A service robot's chest stands on a rotary drive at its waist. One plate links the two.

Datum: the drive's output face, on its axis.
- The drive has a spigot 32 mm across and 2 mm high, eight M6 threads on a 56 mm circle, and a 5 mm dowel on the same circle, at the robot's left and midway between two threads.
- An 8 mm cable harness comes up through the middle.
- The chest's front and rear plates, 4 mm thick, stand with their inner faces 48 mm before and behind the axis. At 6 mm height each has 4.5 mm holes at 22 and 52 mm to both sides, and 4 mm dowel holes at 37 mm.
- Loads: 157 Nm of turning, 170 Nm of tilting.
- The chest must come off and return to the same position.

Quantity: 50 a year.

Two joints at right angles meet in this plate: the drive below and the chest plates on its edges. I mill it from aluminium 6061, 124 x 96 x 12 mm.

The thickness comes from the M6 screws. Their heads sink 6.5 mm, which leaves 5.5 mm to clamp. It also leaves 4 mm of metal on each side of the M4 threads in the edges. The 32 mm bore centres the plate and passes the harness.

Dowels carry the chest's load and the M4 screws only clamp. Turning gives 157 / 0.096 = 1,635 N along each edge, or 818 N per dowel. Tilting sideways adds 170 / 2 / 0.074 = 1,149 N at right angles to it. Together that is 1,410 N, or 112 MPa in a 4 mm pin. Their holes are reamed through the chest plates with everything screwed together, and those in the chest plates are then eased to 4.02 mm. The pins stay tight in this plate's 3.97 mm holes, so the chest comes off them and returns to its place.

The part in build123d (millimetres):

```python
"""Waist plate."""

import math
from dataclasses import dataclass
from build123d import *

def polar(r, angle):
    return r * math.cos(math.radians(angle)), r * math.sin(math.radians(angle))


def circle_of(r, count, start=30):
    return [polar(r, start + 360 * k / count) for k in range(count)]


def both(points, axis=0):
    """The points and their mirror images."""
    return [tuple(-v if i == axis and flip else v for i, v in enumerate(p)) for p in points for flip in (False, True)]


CUT = Mode.SUBTRACT
LEAD_IN = 0.5  # on seats and spigots
THREADS = {2: (0.4, 2.4, 3.8, 4.4, 1.5), 2.5: (0.45, 2.9, 4.5, 5, 2), 3: (0.5, 3.4, 5.5, 6, 2.5), 4: (0.7, 4.5, 7, 7.6, 3), 5: (0.8, 5.5, 8.5, 9.4, 4), 6: (1, 6.6, 10, 11, 5), 8: (1.25, 9, 13, 14, 6)}
DRILL_POINT = 118
BEARINGS = {"6802": (15, 24, 5), "6804": (20, 32, 7), "6805": (25, 37, 7), "6807": (35, 47, 7), "MR128": (8, 12, 3.5), "6701": (12, 18, 4), "6702": (15, 21, 4), "6704": (20, 27, 4)}  # bore, outside, width
BOARD_T = 1.6
SNUG = 0.02
UNDER = 0.03
EASY = 0.02  # play of a dowel, and of a motor bearing's outer ring
DOWEL_LENGTHS = (6, 8, 10, 12, 14, 16, 18, 20, 22, 24, 26, 28, 30, 32, 35, 40, 45, 50)


@dataclass(frozen=True)
class Header:
    """A keyed, latching right-angle header of four ways in a row, and its crimp plug, which stands so far out of it."""
    pitch: float
    amps: float
    size: tuple  # depth, width, height
    plug: float
    hole: float  # in the board
    wire: float


MIDDLE = Header(3, 12.5, (10, 15.6, 5.6), 9, 1.2, 1.5)


@dataclass(frozen=True)
class Reducer:
    """A flat, housed strain-wave unit. It is one size larger than a long one of the same torque. The bolt circles in its case and flange are drilled to order."""
    size: int
    d: float
    torque: tuple  # the limits for the average and for the repeated peak
    grams: tuple  # ring, output, wave generator


@dataclass(frozen=True)
class Joint:
    """A hollow-shaft joint module. Its output face is z = 0, its body lies below, and the harness comes in along x."""
    size: int  # the module's frame number
    d: float
    nose: float  # the output stands so far proud of the plate that carries the module
    seat: float  # that plate's thickness
    ring: float  # length of the reducer's outer ring
    pilot: float
    flange: float
    spigot: float
    seat_screws: tuple  # thread, radius
    output_screws: tuple
    rear_screw: float
    stator: tuple  # diameter, length
    bearing: str
    brake: tuple  # diameter, length, holding torque
    tube: tuple  # outside, bore
    cover: float
    ratio: int
    watts: int
    torque: tuple  # held for good (within the reducer's limit for the average torque), peak
    leads: float  # across the motor's three leads
    dowel: float  # clocks the seat and the output, and so gives the joint its zero
    harness: float  # the thickest that passes
    header: Header
    header_r: float
    reducer: Reducer
    steady: str  # the ball bearing that carries the cable tube's free end in the rotor shaft
    seal: tuple  # outside and width of the lip seal between these two, which keeps the reducer's grease from brake and encoders
    code_ring: float  # outside of the output encoder's ring
    board_bore: float
    screws: tuple = (6, 6)  # in the seat, in the output

    z_seat = property(lambda j: -j.nose - j.seat)
    z_housing = property(lambda j: j.z_seat - j.ring)
    z_stator = property(lambda j: j.z_housing - BEARINGS[j.bearing][2])
    z_bearing = property(lambda j: j.z_stator - j.stator[1] - 1)
    z_cup = property(lambda j: j.z_bearing - SPIGOT_H)
    z_brake = property(lambda j: j.z_bearing - BEARINGS[j.bearing][2] - LIP)
    z_encoder = property(lambda j: j.z_brake - j.brake[1] - 0.5)
    z_tail = property(lambda j: j.z_encoder - ENCODER_T)
    z_head = property(lambda j: j.z_housing + j.ring / 2)
    z_board = property(lambda j: j.z_encoder - 5.5)
    z_cover = property(lambda j: j.z_board - BOARD_T)
    z_end = property(lambda j: j.z_cover - j.cover)
    z_plug = property(lambda j: j.z_cover - j.header.size[2] / 2)
    z_lane = property(lambda j: j.z_end + j.harness / 2 + 0.2)
    z_wave = property(lambda j: j.z_housing + SPIGOT_H + 0.5)
    shaft = property(lambda j: BEARINGS[j.bearing][0])
    rim = property(lambda j: j.seat_screws[1] - j.rear_screw / 2 - 1.5)  # inner radius of the cup and the cover
    socket = property(lambda j: (j.header_r, j.header_r + j.header.size[0]))
    plug_end = property(lambda j: j.socket[1] + j.header.plug)
    splice = property(lambda j: j.plug_end - 2)  # where the board's lead leaves the harness
    bus_pins = property(lambda j: [(j.header_r + 1.5, k * j.header.pitch, j.header.hole) for k in (-1.5, -0.5, 0.5, 1.5)])
    read_head = property(lambda j: (j.code_ring / 2 + 0.3, j.shaft / 2 + 4.3, j.shaft / 2 + 7.3))  # radii: at the output's ring, at the motor's, outside
    seat_dowel = property(lambda j: next(v for v in DOWEL_LENGTHS if v >= j.ring + 2 * j.dowel + 1.5))
    output_dowel = property(lambda j: next(v for v in DOWEL_LENGTHS if v >= 2 * j.dowel + 1))
    lead = property(lambda j: (1.5 + (j.leads - j.stator[0]) / 2, 0))  # where the motor's leads pass the cup
    seat_holes = property(lambda j: circle_of(j.seat_screws[1], j.screws[0], 180 / j.screws[0]))
    output_holes = property(lambda j: circle_of(j.output_screws[1], j.screws[1], 180 / j.screws[1]))
    rear_holes = property(lambda j: circle_of(j.seat_screws[1], 3, 60))
    cover_holes = property(lambda j: circle_of(j.seat_screws[1], 3, 30))
    brake_holes = property(lambda j: circle_of(j.brake[0] / 2 - 2.5, 2, 90))


SPIGOT_H = 2
LIP = 1.5
ENCODER_T = 2
J25 = Joint(25, 110, 7, 8, 28, 82, 74, 32, (5, 49), (6, 28), 3, (85, 14), "6807", (66, 9, 1.2), (20, 18), 11, 100, 300, (67, 157), 4, 5, 8, MIDDLE, 22,
            Reducer(32, 112, (151, 233), (820, 700, 160)), "6704", (26, 4), 28, 22, (6, 8))
WAIST_GRIP = 5.5
CORE_Y = 48
CORE_X = 62
CORE_T = 4
WAIST_T = 12
CORE_FEET = both([(22, WAIST_T / 2), (52, WAIST_T / 2)])
CORE_DOWEL = (4, 12)
WAIST_DOWELS = both([(37, WAIST_T / 2)])


def across_y(y):
    """The plane at y whose sketch axes are x and z; it looks to the front."""
    return Plane.XZ.offset(-y)


def turned(profile, on=Plane.XY):
    """The solid of a profile (radius, height) about the normal of a plane."""
    face = Face(Wire.make_polygon([on.from_local_coords((r, 0, z)) for r, z in profile]))
    return Solid.revolve(face, 360, Axis(on.origin, on.z_dir))


def prism(outline, on, depth):
    """The solid of a polygon or a flat face, from a plane along its normal."""
    face = Face(Wire.make_polygon(outline)) if isinstance(outline, list) else outline
    return Solid.extrude(on.location * face, on.z_dir * depth)


def belted(*circles):
    """The face inside a band laid round circles (x, y, radius), given anticlockwise; radius 0 is a corner."""
    spans = []
    for (x0, y0, r0), (x1, y1, r1) in zip(circles, circles[1:] + circles[:1]):
        normal = math.degrees(math.atan2(y1 - y0, x1 - x0) - math.acos((r0 - r1) / math.hypot(x1 - x0, y1 - y0)))
        spans.append((Vector(x0, y0) + Vector(polar(r0, normal)), Vector(x1, y1) + Vector(polar(r1, normal)), normal))
    edges = []
    for (x, y, r), (_, arrive, before), (leave, end, after) in zip(circles, spans[-1:] + spans[:-1], spans):
        if (leave - arrive).length > 1e-6:
            edges.append(Edge.make_three_point_arc(arrive, Vector(x, y) + Vector(polar(r, before + (after - before) % 360 / 2)), leave))
        edges.append(Edge.make_line(leave, end))
    return Face(Wire(edges))


def rounded_box(x, y0, y1, r):
    return belted((x - r, y0 + r, r), (x - r, y1 - r, r), (r - x, y1 - r, r), (r - x, y0 + r, r))


def thread_depth(d):
    return 2 * d + 1


def looking(plane):
    """The same plane from behind, with the same x."""
    return Plane(plane.origin, plane.x_dir, -plane.z_dir)


def drilled(profile, on, points):
    """Cuts a hole of this profile (radius, height) at each point of a plane."""
    add([turned(profile, Plane(on.from_local_coords(p), on.x_dir, on.z_dir)) for p in points], mode=CUT)


def holes(d, on, points, depth):
    """Plain holes into the face that lies in a plane."""
    drilled([(0, 0), (d / 2, 0), (d / 2, -depth), (0, -depth)], on, points)


def tapped(d, on, points, depth=None):
    """Blind tapped holes for screws that go so deep; the tap goes further, and the drill further still."""
    reach, pitch = depth or thread_depth(d), THREADS[d][0]
    core, depth, floor = (d - pitch) / 2, reach + 1.3 * pitch, reach + 3 * pitch
    drilled([(0, 0), (d / 2, 0), (d / 2, -depth), (core, -depth), (core, -floor), (0, -floor - core / math.tan(math.radians(DRILL_POINT / 2)))], on, points)


def clearance(d, on, points, depth, sunk=0):
    """Clearance holes for screws of this thread, with counterbores if the heads are sunk."""
    hole, head = THREADS[d][1] / 2, THREADS[d][3] / 2
    drilled([(0, 0), *([(head, 0), (head, -sunk), (hole, -sunk)] if sunk else [(hole, 0)]), (hole, -depth), (0, -depth)], on, points)


def tight_on(d):
    """The reamed hole that grips a dowel."""
    return d - (UNDER if d >= 3 else SNUG)


def dowel_holes(d, on, points, depth):
    """Blind reamed holes that grip dowels which go so deep; the reamer goes further, and the drill further still."""
    r, core = tight_on(d) / 2, d / 2 - 0.1
    drilled([(0, 0), (r, 0), (r, -depth - 0.5), (core, -depth - 0.5), (core, -depth - 1.5), (0, -depth - 1.5 - core / math.tan(math.radians(DRILL_POINT / 2)))], on, points)


def bored(d, on, depth, points=((0, 0),)):
    """A seat with its lead-in."""
    drilled([(0, 0), (d / 2 + LEAD_IN, 0), (d / 2, -LEAD_IN), (d / 2, -depth), (0, -depth)], on, points)


HUB_GRIP = 3  # under the sunk heads of a module's output screws


def module_hub(j, on, t, grip=HUB_GRIP):
    """Cuts what takes a module's output, which bears on the face in this plane."""
    bored(j.spigot, on, t)
    clearance(j.output_screws[0], looking(on.offset(-t)), j.output_holes, t, t - grip)
    holes(j.dowel + EASY, on, [(j.output_screws[1], 0)], t)


def facing_back(y):
    """The plane at y that looks backward; its sketch axes are z and x."""
    return Plane((0, y, 0), (0, 0, 1), (0, 1, 0))


def swapped(points):
    return [p[::-1] for p in points]


def edge_threads(points):
    """For the screws of the two chest plates, at (x, z)."""
    tapped(4, across_y(-CORE_Y), points)
    tapped(4, facing_back(CORE_Y), swapped(points))


def edge_dowels(points):
    """For the dowels that locate both chest plates."""
    dowel_holes(CORE_DOWEL[0], across_y(-CORE_Y), points, CORE_DOWEL[1] - CORE_T)
    dowel_holes(CORE_DOWEL[0], facing_back(CORE_Y), swapped(points), CORE_DOWEL[1] - CORE_T)


with BuildPart() as plate:
    add(prism(rounded_box(CORE_X, -CORE_Y, CORE_Y, 6), Plane.XY, WAIST_T))
    module_hub(J25, looking(Plane.XY), WAIST_T, WAIST_GRIP)
    edge_threads(CORE_FEET)
    edge_dowels(WAIST_DOWELS)

result = plate.part
```
